- Turns a vacuum pump's gas ballast valve by hand, 75° clockwise to open.
- Heights run outward from the flat strap round the valve's stem. The stem is a D shaft, 8 mm across, its flat 3 mm from the axis; it ends at 10 mm.
- Two screw heads on the strap, 7.6 mm across and 2.2 mm high, lie 15.5 mm either side of the axis.
- The stem is central in a 44 mm hole in the cowl, which the knob must fill. The cowl's outer face is about 17 mm up and slopes by 7°.
- Shut, the flat faces the pump's fan end. Open, the grip must lie along the pump's shaft.
- Torque: 30 N detent × 11 mm = 0.33 N m; allow 0.5 with seal friction.
- Pulled off by hand yearly, at about 30 N.
- Room 10 to 40 °C; the stem may reach about 70 °C.
- 4,000 a year.

The knob must pull off without a tool, yet not slip round on its stem. Its hub therefore has a D-shaped bore for a bought spring clip 0.3 mm thick, which grips the stem; the flat carries the torque. The bore is set 75° round from the grip, so that the grip points along the shaft when the valve is open. A shoulder in the bore meets the stem's end and keeps the hub 1 mm off the strap.

The body is 42 mm across, which leaves 1 mm all round in the cowl's hole. Because the cowl slopes, the skirt reaches 11 mm down, past the cowl's lowest edge but still clear of the screw heads.

The grip is a ridge across the full width, 7 mm high. 0.5 N m over its 40 mm takes 12.5 N at each end.

It is injection moulded in PA6-GF30, which stays stiff on a 70 °C stem. The grip is hollow and the outer walls are 2.2 mm, which keeps sink marks small. The hollow reaches to 2.2 mm from the grip's two ends and is open to the room inside the skirt: if it stopped 2.7 mm shorter, the ends would be 5 mm thick and would sink.

The part in CadQuery (millimetres):

```python
"""Ballast knob.

z runs outward from the body's top face, 19 mm above the strap.
Names ending in _U are distances from the pump's shaft; the strap's face is at 110.
"""

import cadquery as cq

STEM_D = 8
STEM_FLAT = 3
STEM_U = 120
KNOB_TURN = 75
KNOB_D, KNOB_U, KNOB_SKIRT, GRIP_W, GRIP_H, KNOB_HUB_U, KNOB_RING_R, KNOB_LEAD_IN = 42, 129, 11, 10, 7, 111, 13, 1
KNOB_WALL, KNOB_ROUND = 2.2, 3  # the inside corners under its rim
CLIP_T, CLIP_FIT = 0.3, 0.04  # a spring clip in the knob grips the stem


def turned(*profile):
    """A solid of revolution about z from (radius, z) corners."""
    return cq.Workplane("XZ").polyline(profile).close().revolve(360, (0, 0, 0), (0, 1, 0))


def stem_section(grown, squeeze=0):
    """The stem's D section, so much larger all round, its flat so much closer."""
    return (
        cq.Sketch()
        .circle(STEM_D / 2 + grown)
        .push([(STEM_FLAT + grown - squeeze + 5 / 2, 0)])
        .rect(5, 10, mode="s")
        .reset()
    )


def knob_solid(wall):
    """The knob's outside, or less a wall its hollow; the grip lies along x."""
    r, low = KNOB_D / 2 - wall, -KNOB_SKIRT - wall
    crown = cq.Workplane("XZ", origin=(0, 0, GRIP_H - 70)).circle(70 - wall).extrude(15, both=True)
    grip = (
        cq.Workplane("XY", origin=(0, 0, -5))  # so low that the hollow's ends open into the skirt without a ledge
        .slot2D(2 * r - 1.5, GRIP_W + 1 - 2 * wall)
        .extrude(GRIP_H + 6, taper=3)
        .intersect(crown)
    )
    knob = turned((0, low), (r, low), (r - 0.3, -3 - wall), (r - 3.5, -wall), (0, -wall))
    if wall:
        knob = knob.edges("%CIRCLE and (not <Z)").fillet(KNOB_ROUND)
    return knob.union(grip)


hub = KNOB_HUB_U - KNOB_U
stem_bore = (
    cq.Workplane("XY", origin=(0, 0, hub))
    .placeSketch(stem_section(CLIP_T - CLIP_FIT))
    .extrude(STEM_U - KNOB_HUB_U)
    .rotate((0, 0, 0), (0, 0, 1), -KNOB_TURN)
)
knob = (
    knob_solid(0)
    .union(turned((KNOB_RING_R - 0.6, 0), (KNOB_RING_R + 0.6, 0), (KNOB_RING_R + 0.3, 0.4), (KNOB_RING_R - 0.3, 0.4)))
    .cut(knob_solid(KNOB_WALL))
    .union(turned((0, hub), (6, hub), (6.4, -1.5), (0, -1.5)))
    .union(turned((0, -1.5), (6.4, -1.5), (6.6, GRIP_H), (0, GRIP_H)).intersect(knob_solid(1.5)))
    .cut(stem_bore)
    .cut(turned((0, hub), (STEM_D / 2 + CLIP_T + 0.3, hub), (STEM_D / 2 + CLIP_T + 0.1, hub + KNOB_LEAD_IN), (0, hub + KNOB_LEAD_IN)))
    .cut(turned((0, STEM_U - KNOB_U), (2.7, STEM_U - KNOB_U), (2.4, GRIP_H - 2.5), (0, GRIP_H - 2.5)))
)

result = knob
```
